This is the fixed core of a drone's outrunner motor: it holds the winding and both shaft bearings, and passes 56 N of lift and 1.8 N m of torque into the housing below. Heights are from the housing's top face, which has a 26 mm bore and four 4.5 mm holes on a 35 mm circle in a 2 mm deck, with M4 x 8 screws from below. The winding has a 44 mm bore and a 10 mm stack whose underside lies at 15. The shaft runs in two 10 x 22 x 6 mm bearings, the lower from -1.5 to 4.5 and the upper from 22.5 to 28.5. A clip on the shaft lifts against the lower one, and a spring presses the upper one down. The rotating bell's floor passes at 30.2. Heat from the winding must get away. Salt air reaches everything; 80 a year.

Bearings, winding and housing must all share one axis, so I turn the whole core from 6061-T6, which also leads the winding's heat down into the housing.

A 25.95 mm spigot centres it in the housing. The 44 mm flange is 6 mm thick, exactly what an M4 x 8 screw has left after the 2 mm deck. Above it stands a 26 mm tower with a 21.99 mm seat at each end for a light press on the bearings. The 19.5 mm bore between them leaves two shoulders. Lift pulls the lower bearing up against its shoulder and the spring pushes the upper one down on the other, so no load relies on a press fit.

The winding rests on a 47 mm rim at height 15 and is bonded round a 43.9 mm seat, 7 mm high. There 1.8 N m makes a shear of less than 0.1 MPa. Eight 6 mm vents through that disc let air past the tower. The top ends at 29, 1.2 mm under the bell.

The model, in CadQuery:

```python
"""Motor base."""

import math
import cadquery as cq

MOTOR_PCD = 35
BASE_OUT = ((25.95, -1.5, 0.3), (25.95, 0), (44, 0, 0.3), (44, 6), (26, 6), (26, 14), (47, 14), (47, 15), (43.9, 15), (43.9, 22, 0.5), (26, 22), (26, 29, 0.3))
BASE_IN = ((21.99, -1.5, 0.3), (21.99, 4.5), (19.5, 4.5), (19.5, 22.5), (21.99, 22.5), (21.99, 29, 0.3))  # two 6900 bearings
BASE_VENTS, BASE_VENT_D = 8, 6


def chamfered(side, inside=False):
    """One side of a turned piece as (diameter, z), with its chamfers drawn out."""
    into = 9 if inside else -9
    chain = [(side[0][0] + into, side[0][1]), *side, (side[-1][0] + into, side[-1][1])]
    points = []
    for before, here, after in zip(chain, chain[1:], chain[2:]):
        if len(here) == 2:
            points.append(here)
            continue
        for other in (before, after):
            dx, dz = (other[0] - here[0]) / 2, other[1] - here[1]
            step = here[2] / math.hypot(dx, dz)
            points.append((round(here[0] + 2 * dx * step, 3), round(here[1] + dz * step, 3)))
    return points


section = chamfered(BASE_OUT) + chamfered(BASE_IN, True)[::-1]

motor_screws = (
    cq.Workplane("XY")
    .polarArray(MOTOR_PCD / 2, 45, 360, 4)
    .circle(4 / 2)
    .extrude(BASE_OUT[3][1])
)
vents = (
    cq.Workplane("XY", origin=(0, 0, BASE_OUT[5][1]))
    .polarArray(MOTOR_PCD / 2, 0, 360, BASE_VENTS)
    .circle(BASE_VENT_D / 2)
    .extrude(10)
)

result = (
    cq.Workplane("XZ")
    .polyline([(d / 2, z) for d, z in section])
    .close()
    .revolve(360, (0, 0, 0), (0, 1, 0))
    .cut(motor_screws)
    .cut(vents)
)
```
